This part is the front end of a small planetary gearhead. It carries the output shaft and fixes the drive to a machine. Distances run back from the bracket's face, and angles clockwise, seen from the front.
- Bracket: 32 mm bore, four M5 screws on a 44 mm circle at 0, 90, 180 and 270°
- Shaft bearings: two sealed, 12 x 28 x 8, centred at 2 and 13 mm, with a 16.5 mm spacer between them; the front one holds the shaft both ways
- Ring gear: its face meets this part at 22 mm, and a 39.47 mm spigot reaches forward to 20 mm
- The ring has 3.2 mm holes for M3 screws on a 44.5 mm circle at 45° and every 90° on; the heads must lie below the bracket's face
- A 3 mm pin stands 4 mm out of the ring at 67.5° on that circle
- A 34 mm carrier turns from 18 mm back
- An 18 mm shim on the shaft parts the front bearing from a pulley, whose 26 mm flange turns 3.5 mm ahead of the bracket's face
- Peak loads: up to 1,560 N radial at the front bearing and 710 N the other way at the rear one, 200 N rearward, 15 N m reaction
- Room: 60 mm diameter
- 800 a year

Concentric fits decide the process: the part is turned from 6061-T6 bar, with bearing seat and ring recess bored in one chucking.

One 27.99 mm seat, 19 mm long, takes both bearings. It starts 2 mm ahead of the bracket face, inside the 31.97 mm pilot, which shortens the overhang. A lip of 25 mm bore stops the front outer ring, and a 29.4 mm groove behind it takes a circlip. The circlip lies in the 3 mm between the bearings, so axial load passes through the front one both ways.

The body is 52 mm across. Counterbores of 5.8 mm, 3.2 mm deep, sink the M3 heads and leave 0.85 mm of wall outside. The M5 threads are 10 mm deep and sit between them. A 36 mm room clears the carrier, and a 39.5 mm recess centres the ring. The pin's hole is 3.1 mm, so it doesn't fight the spigot.

CAD program (CadQuery, mm):

```python
"""Front flange. Its z runs back from the pilot's front, 3 mm ahead of the bracket's face."""

import math
import cadquery as cq

SLIP = 0.03  # the pilot in the bracket's bore, on the diameter
SEAT_FIT = 0.01
FLOAT = 0.1  # the recess is deeper than the ring's spigot by twice this
LEAD_IN = 0.5
BREAK = 0.3
M3 = 3
M3_CLOSE = 3.2
M2_5 = 2.5
M5 = 5
PITCH = {M2_5: 0.45, M3: 0.5, M5: 0.8}
OUTPUT_BEARING = (12, 28, 8)  # 6001-2RS
BORE_CLIP = dict(groove=29.4, slot=1.3, thick=1.2, lug=4.8, back=2.9, hole=2, gap=5.4)  # DIN 472 28 x 1.2
DOWEL_ROOM = 3.1
GEAR_D = 52
FRONT_L = 22
PILOT_D, PILOT_L = 32, 3
MOUNT_CIRCLE, TIE_CIRCLE, TIE_ANGLE, TIE_HEAD_ROOM = 44, 44.5, 45, 5.8
MOUNT_DEPTH = 10
TIE_HEAD_DEPTH = 3.2
RING_DOWEL_ANGLE, RING_DOWEL_DEPTH = 67.5, 5
SPIGOT_D = 39.5
FRONT_SPIGOT_L = 2
LIP_D, LIP_L = 25, 1
SPACER_L = 3
GEAR_ROOM_D = 36
FRONT_BEARING_AT = LIP_L - PILOT_L
SPACER_AT = FRONT_BEARING_AT + OUTPUT_BEARING[2]
REAR_BEARING_AT = SPACER_AT + SPACER_L


def polar(radius, angle):
    return radius * math.cos(math.radians(angle)), radius * math.sin(math.radians(angle))


def stepped(steps, inward):
    """The line (diameter, z) of turned steps, each (diameter, length, chamfer at its front, chamfer at its rear)."""
    line, z = [], 0
    for d, length, front, rear in steps:
        line += [(d - 2 * inward * front, z), (d, z + front)] if front else [(d, z)]
        z += length
        line += [(d, z - rear), (d - 2 * inward * rear, z)] if rear else [(d, z)]
    return line


def outside(*steps):
    return stepped(steps, 1)


def inside(*steps):
    return stepped(steps, -1)


def half_section(outer, inner):
    return cq.Workplane("XZ").polyline([(d / 2, z) for d, z in outer + inner[::-1]]).close()


FRONT_OUT = outside((PILOT_D - SLIP, PILOT_L, LEAD_IN, 0), (GEAR_D, FRONT_L, BREAK, BREAK))
FRONT_SEAT_L = REAR_BEARING_AT + OUTPUT_BEARING[2] - FRONT_BEARING_AT
FRONT_RECESS_L = FRONT_SPIGOT_L + 2 * FLOAT
FRONT_IN = inside((LIP_D, LIP_L, 0, 0), (OUTPUT_BEARING[1] - SEAT_FIT, FRONT_SEAT_L, 0, LEAD_IN),
                  (GEAR_ROOM_D, FRONT_L + PILOT_L - LIP_L - FRONT_SEAT_L - FRONT_RECESS_L, 0, 0), (SPIGOT_D, FRONT_RECESS_L, 0, BREAK))
MOUNT_HOLES = [polar(MOUNT_CIRCLE / 2, 90 * k) for k in range(4)]
TIE_HOLES = [polar(TIE_CIRCLE / 2, TIE_ANGLE + 90 * k) for k in range(4)]
RING_DOWEL = polar(TIE_CIRCLE / 2, RING_DOWEL_ANGLE)


def tap_drill_depth(size, depth):
    return depth + 4 * PITCH[size]


result = (
    half_section(FRONT_OUT, FRONT_IN)
    .revolve(360, (0, 0, 0), (0, 1, 0))
    .copyWorkplane(cq.Workplane("XY", origin=(0, 0, SPACER_AT + PILOT_L)))
    .circle(BORE_CLIP["groove"] / 2)
    .cutBlind(BORE_CLIP["slot"])
    .copyWorkplane(cq.Workplane("XY", origin=(0, 0, PILOT_L)))
    .pushPoints(MOUNT_HOLES)
    .circle(M5 / 2)
    .cutBlind(MOUNT_DEPTH)
    .pushPoints(MOUNT_HOLES)
    .circle((M5 - PITCH[M5]) / 2)
    .cutBlind(tap_drill_depth(M5, MOUNT_DEPTH))
    .pushPoints(TIE_HOLES)
    .circle(TIE_HEAD_ROOM / 2)
    .cutBlind(TIE_HEAD_DEPTH)
    .pushPoints(TIE_HOLES)
    .circle(M3_CLOSE / 2)
    .cutBlind(FRONT_L)
    .copyWorkplane(cq.Workplane("XY", origin=(0, 0, PILOT_L + FRONT_L)))
    .pushPoints([RING_DOWEL])
    .hole(DOWEL_ROOM, RING_DOWEL_DEPTH)
)
```
